Rib for a drone's outer wing, just inboard of the aileron servo; one per wing, 120 a year.

It stands across the span, 918 mm from the aircraft's middle. Datum in its plane: x forward, z up.
- Skins' inner faces, as x: upper z / lower z. 64: 212.8 / 195.2. 42: 220.3 / 194.4. 24: 222.2 / 195.0. 5: 221.4 / 195.9. -16: 218.6 / 196.9.
- The nose strip's back is at x 68. The aileron's bay begins behind the rear web.
- Two webs, 3 mm thick, cross it, centred on x 33 and x -17. Both are slotted from below up to mid-height.
- Spar caps, 8 mm wide and 1 mm thick, lie under both skins at x 33.
- The servo's lead, with a plug of 6 x 4 mm, passes near x -6.

At 4.9 g the air lifts this rib's share of wing with about 17 N. The servo's mounting, bonded to its outboard face, adds up to 17.5 N fore and aft.

Both loads are below 20 N, so the rib is there mainly to hold the section and locate the webs. Laser-cut birch plywood, 3 mm thick, does that, and one flat shape serves both wings.

The webs are slotted from below, so the rib is slotted from above, from mid-height to its top edge and 3.2 mm wide. The pieces then lock like a crate and need no jig to stand square. The rib ends at x -18.5, level with the rear web's back face, which keeps the aileron's bay free. Its rear slot is therefore an open step.

Seats 8.2 mm wide at top and bottom let the spar caps lie under the skins. The edges stop short of the skins by a glue line of about 0.2 mm.

The servo's lead gets a 10 mm hole at x -6, at mid-height, which also passes the plug. A second 10 mm hole lies at x 17, with 13 mm of wood between the two.

The model, in FreeCAD:

```python
"""Inner servo rib."""

import math
import FreeCAD as App
import Part
from FreeCAD import Vector

BOND = 0.18  # epoxy line under a skin
PLAY = 0.2  # on the width of a slot or socket
PLY = 3
SIDES = (1, -1)  # upper, lower; or ahead, behind
POD_TOP = 268
SPAN, WING_Z, LEADING_X = 2430, 200, 78
ROOT_CHORD, ROOT_UPPER, ROOT_LOWER, TIP_CHORD = 200, 28.5, 8, 140
WING_WALL, NOSE_STRIP, LAP = 1, 5, 5  # the skin, the leading edge and its rebates
RIB_INSET, TRAILING_SEAM = WING_WALL + BOND, 0.08
AEROFOIL = [(0, 0, 0), (0.004, 0.115, 0.22), (0.015, 0.235, 0.42), (0.04, 0.4, 0.65), (0.08, 0.58, 0.85), (0.14, 0.765, 0.98), (0.22, 0.915, 0.99),
            (0.33, 1, 0.88), (0.45, 0.965, 0.725), (0.58, 0.84, 0.555), (0.72, 0.625, 0.37), (0.86, 0.345, 0.185), (1, 0, 0)]
SPAR_X = 17
RIBS_Y = (530, 680, 824, 918, 985, 1157)
WEB_X = 33
REAR_WEB_X = -17
CAP_WIDTH = 8
CAP = 1
LEAD_HOLE_X = -6
LEAD_HOLE_D = 10
BOOM_Y = 365
BOOM_WIDTH = 40
PANEL_ROOT_Y = BOOM_Y + BOOM_WIDTH / 2 + BOND


def window(x0, x1, z0, z1):
    """A box through the rib between two pairs of coordinates."""
    return Part.makeBox(abs(x1 - x0), PLY, abs(z1 - z0), Vector(min(x0, x1), -PLY / 2, min(z0, z1)))


def hole(diameter, x, z):
    """A cylinder through the rib."""
    return Part.makeCylinder(diameter / 2, PLY, Vector(x, -PLY / 2, z), Vector(0, 1, 0))


def crossing(curve, x):
    """The parameter at which an aerofoil line, running back from the nose, passes x."""
    low, high = curve.FirstParameter, curve.LastParameter
    for _ in range(40):
        middle = (low + high) / 2
        if curve.value(middle).x > x:
            low = middle
        else:
            high = middle
    return low


def wing_sizes(y):
    """Chord, upper height and lower depth of the outer wing at y; inside its skins it is a cone, on which a flat sheet lies."""
    chord = ROOT_CHORD + (TIP_CHORD - ROOT_CHORD) * (y - PANEL_ROOT_Y) / (SPAN / 2 - PANEL_ROOT_Y)
    upper, lower = (WING_WALL + (high - WING_WALL) * (chord - WING_WALL) / (ROOT_CHORD - WING_WALL) for high in (ROOT_UPPER, ROOT_LOWER))
    return chord, upper, lower


def wing_arc(y, side, inset=0.0):
    """The aerofoil's upper (1) or lower (-1) line at y, from the leading edge back, inset under the outer skin.

    It is drawn in the plane of the rib's face.
    """
    chord, upper, lower = wing_sizes(y)
    high = (upper if side > 0 else lower) - WING_WALL
    steps = [math.sqrt(row[0]) for row in AEROFOIL]
    points = [Vector(LEADING_X - WING_WALL - row[0] * (chord - WING_WALL), -PLY / 2,
                     WING_Z + side * (high * row[1 if side > 0 else 2] + TRAILING_SEAM / 2 * row[0])) for row in AEROFOIL]
    inner = Part.BSplineCurve()
    inner.interpolate(Points=points, Parameters=steps)
    edge = inner.toShape()
    normals = [Vector(1, 0, 0)] + [edge.tangentAt(step).cross(Vector(0, -side, 0)) for step in steps[1:]]
    arc = Part.BSplineCurve()
    arc.interpolate(Points=[p + n * (WING_WALL - inset) for p, n in zip(points, normals)], Parameters=steps)
    return arc


def wing_height(x, y, side, inset=0.0):
    arc = wing_arc(y, side, inset)
    return arc.value(crossing(arc, x)).z


def cap_height(y, side):
    """The outer face of a straight spar cap at y."""
    root, tip = (side * min(side * wing_height(WEB_X + way * CAP_WIDTH / 2, end, side, WING_WALL + BOND / 2) for way in SIDES)
                 for end in (PANEL_ROOT_Y, RIBS_Y[-1] + PLY))
    return root + (tip - root) * (y - PANEL_ROOT_Y) / (RIBS_Y[-1] + PLY - PANEL_ROOT_Y)


RIB_NOSE_X = LEADING_X - NOSE_STRIP - LAP - PLAY / 2


def rib_outline(y, end_x):
    """The face of a rib whose smaller face lies at y, from the leading edge's back to end_x."""
    upper, lower = (wing_arc(y, side, RIB_INSET) for side in SIDES)
    u0, u1 = crossing(upper, RIB_NOSE_X), crossing(upper, end_x)
    l0, l1 = crossing(lower, RIB_NOSE_X), crossing(lower, end_x)
    return Part.Face(Part.Wire([
        upper.toShape(u0, u1),
        Part.LineSegment(upper.value(u1), lower.value(l1)).toShape(),
        lower.toShape(l0, l1),
        Part.LineSegment(lower.value(l0), upper.value(u0)).toShape(),
    ]))


def mid_height(x, y):
    return sum(wing_height(x, y, side) for side in SIDES) / 2


y = RIBS_Y[3]
outer = y + PLY

rib = rib_outline(outer, REAR_WEB_X - PLY / 2).extrude(Vector(0, PLY, 0))
for x in (WEB_X, REAR_WEB_X):
    rib = rib.cut(window(x - (PLY + PLAY) / 2, x + (PLY + PLAY) / 2, mid_height(x, y), POD_TOP))
for side in SIDES:
    seat = cap_height(outer, side) - side * (CAP + 0.03)
    rib = rib.cut(window(WEB_X - (CAP_WIDTH + PLAY) / 2, WEB_X + (CAP_WIDTH + PLAY) / 2, seat, seat + side * 10))
rib = rib.cut(hole(10, SPAR_X, mid_height(SPAR_X, y)))
rib = rib.cut(hole(LEAD_HOLE_D, LEAD_HOLE_X, mid_height(LEAD_HOLE_X, y)))

result = rib.removeSplitter()
Part.show(result)
```
